This cover closes the top of a palm-sized toy quadcopter and holds its circuit board down. Measure from the centre of the frame's rim plane, y to the nose, z up.
- The frame's rim is 0.95 mm wide and will follow the cover's outline. Inside it the deck lies 1.6 mm lower.
- The board, 23.6 × 31.8 mm, has its top at z 0.2. It rests on the frame round three holes at (±10.2, 0) and (0, 13.8) mm, and must be clamped there.
- Screws of 1.4 × 6 mm come up through those holes; their tips end 3 mm above the board.
- Motor wires rise past the board's corners on the diagonals, 15.9 mm from the centre, and must be covered.
- Propellers sweep 36 mm circles about (±27, ±27) mm.
- Falls of 1.5 m, upside down too, at 20 g total mass.
- 200,000 a year.

The board needs three firm points, so three 3 mm bosses come down to it. They end 0.1 mm above the cover's foot. The bosses therefore meet the board first, and a 0.1 mm seam stays open at the rim, so the screws always clamp the board. The screws bite 3 mm deep into 1.15 mm pilots, and webs tie the two side bosses to the wall.

ABS, injection moulded with a 1.1 mm wall, holds the outline true to the rim and takes thread-forming screws.

The plan follows what lies beneath: a spine along the board, a bulge on each side over the screws, and four hoods that reach 17.7 mm along the diagonals to cover the wires. That leaves about 2.5 mm to the propeller circles.

Two curved lips, 5.6 mm wide and 1.3 mm deep, drop inside the rim at nose and tail with 0.1 mm play and centre the cover.

The part in CadQuery (millimetres):

```python
"""Canopy. Here the frame's rim plane lies at z = 12.2, not at 0; x and y are as in the brief."""

import math
import cadquery as cq

MOTOR_PITCH = 54
ARM = MOTOR_PITCH / math.sqrt(2)
DIAGONALS = (45, 135, 225, 315)  # front right, front left, rear left, rear right
POD_H = 18
RIM_Z = 12.2
CELL_L = 28
CELL_REAR = -16.5
BAY_FRONT = CELL_REAR + CELL_L
BOARD_Z, BOARD_T = 11.6, 0.8
BOARD_TOP = BOARD_Z + BOARD_T
CANOPY_SCREWS = ((-10.2, 0), (10.2, 0), (0, 13.8))
SMALL_PILOT = 1.1
SMALL_BOSS = 3
SMALL_PILOT_ENDS = (15.8, 15.8, 17.4)
CANOPY_WALL, TRAY_WALL, SEAM = 1.1, 0.95, 0.1
CANOPY_LIP_SPAN, CANOPY_LIP_T, CANOPY_LIP_H, CANOPY_LIP_PLAY = 5.6, 1, 1.3, 0.1  # the canopy's lips at nose and tail, inside the frame's rim
SPINE = ((-19, 4.7, 15.0), (-14.5, 5.8, 17.0), (-10, 7.4, 19.0), (-5, 9.3, 20.5), (1, 10.5, 21.3), (6, 10.7, 21.5), (10, 9.9, 20.9), (14.5, 7.6, 18.7), (19.5, 4.6, 15.6))
FLANKS = ((-16.5, 8.0, 14.8), (-12, 10.2, 16.4), (-7, 12.7, 17.9), (-3, 13.5, 18.5), (3, 13.5, 18.5), (7, 12.7, 17.9), (12, 10.2, 16.4), (16.5, 8.0, 14.8))
HOOD = ((7, 4.8, 16.8), (11.5, 4.5, 16.9), (14.5, 4.0, 16.1), (17.8, 3.1, 14.6))
ALONG_X = cq.Location()
ALONG_Y = cq.Location((0, 0, 0), (0, 0, 1), 90)


def tan(degrees):
    return math.tan(math.radians(degrees))


def peg(at, d, z0, z1, draft):
    """A round pin of diameter d at z0 that widens by its draft toward z1."""
    wider = d / 2 + abs(z1 - z0) * tan(draft)
    return cq.Solid.makeCone(d / 2, wider, abs(z1 - z0), cq.Vector(*at, z0), cq.Vector(0, 0, z1 - z0))


def block(x0, x1, y0, y1, z0, z1, draft=0.0):
    """A box with these sides at z0, which widens by its draft toward z1."""
    more = abs(z1 - z0) * tan(draft)
    return (
        cq.Workplane("XY", origin=((x0 + x1) / 2, (y0 + y1) / 2, z0))
        .rect(x1 - x0, y1 - y0)
        .workplane(offset=z1 - z0)
        .rect(x1 - x0 + 2 * more, y1 - y0 + 2 * more)
        .loft(ruled=True)
    )


def arch(x, half, top, foot, power, slope):
    """A section of the canopy across X: an arch of that fullness whose sides lean in by slope."""
    high = top - foot
    lean = min(slope * high, 0.6 * half)
    turns = [k * math.pi / 400 for k in range(401)]
    rise = [abs(math.sin(t)) ** (2 / power) if 0 < k < 400 else 0 for k, t in enumerate(turns)]
    fine = [cq.Vector(x, (half - lean * r) * math.copysign(abs(math.cos(t)) ** (2 / power), math.cos(t)), foot + high * r) for t, r in zip(turns, rise)]
    run = [0]
    for a, b in zip(fine, fine[1:]):
        run.append(run[-1] + (b - a).Length)
    points, i = [fine[0]], 0
    for k in range(1, 16):
        s = run[-1] * k / 16
        while run[i + 1] <= s:
            i += 1
        points.append(fine[i] + (fine[i + 1] - fine[i]) * ((s - run[i]) / (run[i + 1] - run[i])))
    points.append(fine[-1])
    ways = [cq.Vector(0, -lean, way * high).normalized() * (run[-1] / 16) for way in (1, -1)]
    curve = cq.Edge.makeSpline(points, tangents=ways, parameters=list(range(17)), scale=False)
    return cq.Wire.assembleEdges([curve, cq.Edge.makeLine(fine[-1], fine[0])])


def evened(rows, count=22):
    """Rows at even steps, on curves that pass through the given ones and never overshoot them."""
    steps = [math.dist(a, b) for a, b in zip(rows, rows[1:])]
    rates = [[(v - u) / h for u, v in zip(a, b)] for a, b, h in zip(rows, rows[1:], steps)]
    slopes = [rates[0], *([2 * p * q / (p + q) if p * q > 0 else 0 for p, q in zip(a, b)] for a, b in zip(rates, rates[1:])), rates[-1]]
    out = []
    for i in range(count):
        s, k = i * sum(steps) / (count - 1), 0
        while k < len(steps) - 1 and s > steps[k]:
            s, k = s - steps[k], k + 1
        t, h = s / steps[k], steps[k]
        out.append([(1 + 2 * t) * (1 - t) ** 2 * a + t * (1 - t) ** 2 * h * p + t * t * (3 - 2 * t) * b + t * t * (t - 1) * h * q for a, b, p, q in zip(rows[k], rows[k + 1], slopes[k], slopes[k + 1])])
    return out


def vault(rows, wall, power, lean, domes, sink, at):
    """A smooth vault on the canopy's rim through rows (station, half width, top). domes: how deep each end is rounded; sink: how far it reaches below the rim; wall: the room inside it."""
    def rate(k, i):
        a, b = rows[max(k - 1, 0)], rows[min(k + 1, len(rows) - 1)]
        return (b[i] - a[i]) / (b[0] - a[0])
    foot = RIM_Z - sink - 0.3 * bool(wall)
    side = math.hypot(1, tan(lean)) - 0.4 * tan(lean)
    laid = [(x, half - wall * side * math.hypot(1, rate(k, 1)), top - wall * math.hypot(1, rate(k, 2))) for k, (x, half, top) in enumerate(rows)]
    for way, depth in zip((1, -1), domes):
        (x, half, top), *rest = laid[::way]
        if depth:
            end = [(x + way * (wall + (depth - wall) * (1 - math.sqrt(1 - f * f))), half * f, foot + (top - foot) * f) for f in (0.3, 0.45, 0.6, 0.75, 0.88, 0.96)]
            laid = (end + rest)[::way]
    return cq.Solid.makeLoft([arch(x, half, top, foot, power, tan(lean)).moved(at) for x, half, top in evened(laid)])


def canopy_body(wall=0.0):
    """Spine, flanks and the four hoods over the arm roots; with a wall, the room under them."""
    hood = vault(HOOD, wall, 2.8, 8, (0, 2.2), 0.2, ALONG_X)
    flanks = vault(FLANKS, wall, 3.0, 5, (2.5, 2.5), 0.4, ALONG_Y)
    spine = vault(SPINE, wall, 12, 28, (2.6, 2.6), 0.3, ALONG_Y)
    hoods = cq.Workplane("XY").newObject([hood.moved(cq.Location((0, 0, 0), (0, 0, 1), a)) for a in DIAGONALS])
    below = cq.Workplane("XY").box(60, 60, RIM_Z, centered=(True, True, False))
    return cq.Workplane(obj=flanks).union(spine).union(hoods).cut(below)


def canopy_plan(wall=0.0):
    """The canopy's foot print, on z = 0."""
    return canopy_body(wall).faces("<Z").val().translate(cq.Vector(0, 0, -RIM_Z))


def slab(plan, z0, z1):
    return cq.Workplane(obj=cq.Solid.extrudeLinear(plan.translate(cq.Vector(0, 0, z0)), cq.Vector(0, 0, z1 - z0)))


def canopy_lips(z0, z1, play):
    """Two crescents that follow the inside of the frame's rim, at nose and tail."""
    tray, lips = slab(canopy_plan(TRAY_WALL), z0, z1), cq.Workplane("XY")
    for end in (1, -1):
        outer, inner = (tray.translate((0, -end * shift, 0)) for shift in (play, CANOPY_LIP_PLAY + CANOPY_LIP_T))
        span = block(-CANOPY_LIP_SPAN / 2, CANOPY_LIP_SPAN / 2, *sorted((end * BAY_FRONT, end * ARM)), RIM_Z - CANOPY_LIP_H - 1, POD_H + 1, 0.6)
        lips.add(outer.intersect(span).cut(inner))
    return lips


def make_canopy():
    seat = BOARD_TOP - SEAM
    room = canopy_body(CANOPY_WALL).cut(canopy_lips(RIM_Z - CANOPY_LIP_H, POD_H, -CANOPY_WALL / 2))
    for at in CANOPY_SCREWS:  # bosses that clamp the board
        room = room.cut(peg(at, SMALL_BOSS, seat, POD_H + 2, 0.6))
    for x, y in CANOPY_SCREWS[:2]:  # webs to the wall
        room = room.cut(block(min(x, 1.4 * x), max(x, 1.4 * x), y - 1.1, y + 1.1, seat + 0.3, POD_H + 2, 0.6))

    canopy = canopy_body().union(canopy_lips(RIM_Z - CANOPY_LIP_H, RIM_Z, CANOPY_LIP_PLAY)).cut(room)
    for at, end in zip(CANOPY_SCREWS, SMALL_PILOT_ENDS):
        canopy = canopy.cut(peg(at, SMALL_PILOT + 0.05, seat - 0.1, end, -0.55))
        canopy = canopy.cut(peg(at, SMALL_PILOT, seat + 0.35, seat - 0.1, 35))  # lead-in
    return canopy


result = make_canopy()
```
